- Senses the set pressure of a hydraulic pump: it closes a small hole until the oil overcomes a spring.
- Datum is the sharp edge of the hardened seat, whose hole is 2.5 mm. Behind the edge the seat widens to an 11.5 mm room, 11 mm deep.
- Oil leaves this room by a 3 mm cross hole centred 2 mm behind the edge.
- The spring is 11 mm outside and 7 mm inside. At the 350 bar setting it is 22 mm long, presses with 164 N, and ends on a follower 28 mm behind the edge. At 400 bar the follower stands 0.7 mm nearer and the force is 190 N.
- About 1.2 L/min of mineral oil passes when it opens, with rapid small movements against the edge.
- We need 2,000 a year, each to seal on any seat.

A cone on a sharp edge seals along a circle and centres itself, so no poppet has to be matched to its seat. I give it 20° to the axis. At 335 bar the oil averages roughly 190 m/s over the gap, so 1.2 L/min needs about 0.1 mm², or 0.04 mm of lift.

The edge hammers on one line of the cone. I turn the poppet from 100Cr6, harden it to 60 HRC and grind the cone afterwards.

The tip reaches 2 mm into the hole. Behind the cone an 11.3 mm flange takes the spring and keeps the poppet upright in the 11.5 mm room. It starts 4 mm behind the edge, just clear of the cross hole, which ends at 3.5 mm.

A 6 mm spigot guides the spring from inside. It ends 1.7 mm short of the follower at 350 bar, and 1.0 mm short at 400. That limits the lift, yet leaves far more than the flow needs.

The part in CadQuery (millimetres):

```python
"""Pilot poppet. The seat's edge lies at z = 85, and z rises toward the spring."""

from math import radians, tan
import cadquery as cq

SEAT_Y = 85
SEAT_HOLE = 2.5
PILOT_ROOM_D = 11.5
POPPET_ANGLE, POPPET_NOSE, POPPET_CONE, POPPET_T, POPPET_LIFT, SPIGOT_D = 20, 2, 4, 2, 1.7, 6
SPRING_FITTED_LENGTH = 22  # 164 N on the poppet: 350 bar at the outlet
SPRING_Y = SEAT_Y + POPPET_CONE + POPPET_T
FOLLOWER_Y = SPRING_Y + SPRING_FITTED_LENGTH
POPPET_R = PILOT_ROOM_D / 2 - 0.1
POPPET = [*[(SEAT_HOLE / 2 + z * tan(radians(POPPET_ANGLE)), SEAT_Y + z) for z in (-POPPET_NOSE, POPPET_CONE)], (POPPET_R, SEAT_Y + POPPET_CONE),
          (POPPET_R, SPRING_Y), (SPIGOT_D / 2, SPRING_Y), (SPIGOT_D / 2, FOLLOWER_Y - POPPET_LIFT)]


def turned(outline):
    """Solid of revolution about z under an outline."""
    points = [(0, outline[0][1]), *outline, (0, outline[-1][1])]
    return cq.Workplane("XZ").polyline(points).close().revolve(360, (0, 0), (0, 1))


result = turned(POPPET)
```
